This cover encloses the drive on the front of a gas-filled outdoor tank and shares its gas, up to 0.5 bar. Datum is the drive's centre on the gasket plane; x right, y up.

- Contents: 352 wide, 254 high, with corners cut back by at least a 20 mm radius, reaching 226 mm forward. The motor hangs down to y −128, and an arm swings out to x 182.
- Tank face: 470 wide over upright edges rounded 10 mm, so flat for 450, from y −177 to 173.
- M8 studs at (0, ±153), (±125, ±153), (±218, 0) and (±218, ±107).
- Shafts leave at (0, −32), (−80, −82) and (60, 58). Each needs a 32.5 mm opening.
- Seal glands at the first two are held by three M6 screws on a 25.5 mm radius, at 90, 210 and 330°. The screws go through the cover into blind threads in a ring welded gas-tight behind it.
- The third shaft runs in a bearing boss welded to the cover, so the cover must be able to centre on it.
- A filling port with an 18 mm spigot is welded in at (−149, −93).

Two ribs will stiffen the front from inside. We build 2,000 a year.

Every seam in a gas enclosure has to be leak-tested. At 2,000 a year, press tools pay for a cover without corner welds. I draw it from 3 mm DC01, a soft drawing steel that also takes the welded bosses. No line current passes through it, so it needn't be stainless.

The body is 390 × 266 mm outside and 237 mm deep. That leaves 8 mm in front of the drive, 16 mm at its left, 10 mm at its right where the arm swings out, 3 mm above and 2 mm below the motor. Such a depth needs three draws and generous radii: 42 mm at the upright corners, 18 mm round the front and 8 mm where the flange turns out.

The flange is 462 × 332 mm. Its outer 6 mm at each side stand over the tank's rounded edges, outside the studs. At 0.5 bar the gas within the ring of studs pushes with about 6.2 kN, or some 520 N a stud. The stud holes are 11 mm, which gives the M8 studs 1.5 mm each way, so the cover can centre on the bearing shaft. All holes are pierced after drawing, since the draws would distort them. The flange's rim is broken 0.4 mm for the hands, on its front and its back edge. With only the front one broken, the back edge, where the fingers close when the cover is carried, would stay sharp.

CAD program (OpenSCAD, mm):

```openscad
// Mechanism cover.

$fn = 96;
eps = 0.01;

SIDES = [-1, 1];
EDGE_BREAK = 0.4;  // on the cut edges of sheet that is too long for the tumbler
TANK_Y = 245;
GASKET_T = 3.2;
VALVE_SPIGOT = [18, 17];
HOLE_PLAY = 0.3;
COVER_Z = 237;
COVER_W = 390;
COVER_H = 266;
COVER_CORNER = 42;
COVER_EDGE = 18;
COVER_T = 3;
COVER_BACK = -TANK_Y - GASKET_T;
COVER_FRONT = -485;
FLANGE_W = 462;
FLANGE_H = 332;
FLANGE_CORNER = 72;
FLANGE_BEND = 8;
COVER_STUDS = concat(
    [for (s = SIDES, x = [-125, 0, 125]) [x, s * 153]],
    [for (s = SIDES, z = [-107, 0, 107]) [s * 218, z]]
);
GLAND_CIRCLE = 25.5;
SHAFT_HOLE = 32.5;
GLAND_SCREWS = [for (a = [90, 210, 330]) polar(a, GLAND_CIRCLE)];
VALVE_AT = [-149, 144];
LEVER_AXIS = [60, 295];
MAIN_AXIS = [0, 205];
TRIP_AXIS = [-80, 155];

COVER_HOLES = [
    [SHAFT_HOLE, [MAIN_AXIS, TRIP_AXIS, LEVER_AXIS]],
    [6.6, [for (axis = [MAIN_AXIS, TRIP_AXIS], screw = GLAND_SCREWS) axis + screw]],
    [VALVE_SPIGOT[0] + HOLE_PLAY, [VALVE_AT]],
    [11, [for (stud = COVER_STUDS) [0, COVER_Z] + stud]],  // the cover floats, and centres on the lever shaft
];

// The point r along a ray.
function polar(angle, r) = r * [cos(angle), sin(angle)];

// Points of an arc, both ends included.
function arc(centre, r, from, to, steps) =
    [for (i = [0:steps]) centre + polar(from + (to - from) * i / steps, r)];

// The outline of a rounded rectangle at height z, anticlockwise.
function rounded(w, h, r, z) =
    let (x = w / 2 - r, y = h / 2 - r, centres = [[x, y], [-x, y], [-x, -y], [x, -y]])
    [for (k = [0:3], p = arc(centres[k], r, 90 * k, 90 * k + 90, $fn / 4)) [p[0], p[1], z]];

// Outlines of the cover's outer face or, inset by the wall, of its inner face, from the flange up.
function cover_form(inset) =
    let (
        bend = FLANGE_BEND + inset,
        edge = COVER_EDGE - inset,
        foot = COVER_T - inset,
        top = COVER_BACK - COVER_FRONT - inset,
        profile = concat(
            arc([bend - inset, foot + bend], bend, 270, 180, 10),
            arc([-inset - edge, top - edge], edge, 0, 90, 12)
        )
    )
    [for (p = profile) rounded(COVER_W + 2 * p[0], COVER_H + 2 * p[0], COVER_CORNER + p[0], p[1])];

function reversed(list) = [for (i = [len(list) - 1:-1:0]) list[i]];

// A solid skinned over a row of outlines, closed at the first and the last.
module skin(rings) {
    n = len(rings[0]);
    last = len(rings) - 1;
    polyhedron(
        points = [for (ring = rings) each ring],
        faces = concat(
            [[for (j = [0:n - 1]) j]],
            [for (i = [0:last - 1], j = [0:n - 1])
                let (a = i * n + j, b = i * n + (j + 1) % n)
                each [[a, a + n, b + n], [a, b + n, b]]],
            [[for (j = [n - 1:-1:0]) last * n + j]]
        ),
        convexity = 6
    );
}

// The pressed sheet: down the inside, round the flange and up over the outside.
module sheet() {
    skin(concat(
        reversed(cover_form(COVER_T)),
        [
            rounded(FLANGE_W - 2 * EDGE_BREAK, FLANGE_H - 2 * EDGE_BREAK, FLANGE_CORNER - EDGE_BREAK, 0),
            rounded(FLANGE_W, FLANGE_H, FLANGE_CORNER, EDGE_BREAK),
            rounded(FLANGE_W, FLANGE_H, FLANGE_CORNER, COVER_T - EDGE_BREAK),
            rounded(FLANGE_W - 2 * EDGE_BREAK, FLANGE_H - 2 * EDGE_BREAK, FLANGE_CORNER - EDGE_BREAK, COVER_T),
        ],
        cover_form(0)
    ));
}

module cover() {
    difference() {
        sheet();
        translate([0, -COVER_Z, -eps])
            linear_extrude(COVER_BACK - COVER_FRONT + 2 * eps)
                for (hole = COVER_HOLES, at = hole[1])
                    translate(at) circle(d = hole[0]);
    }
}

cover();
```
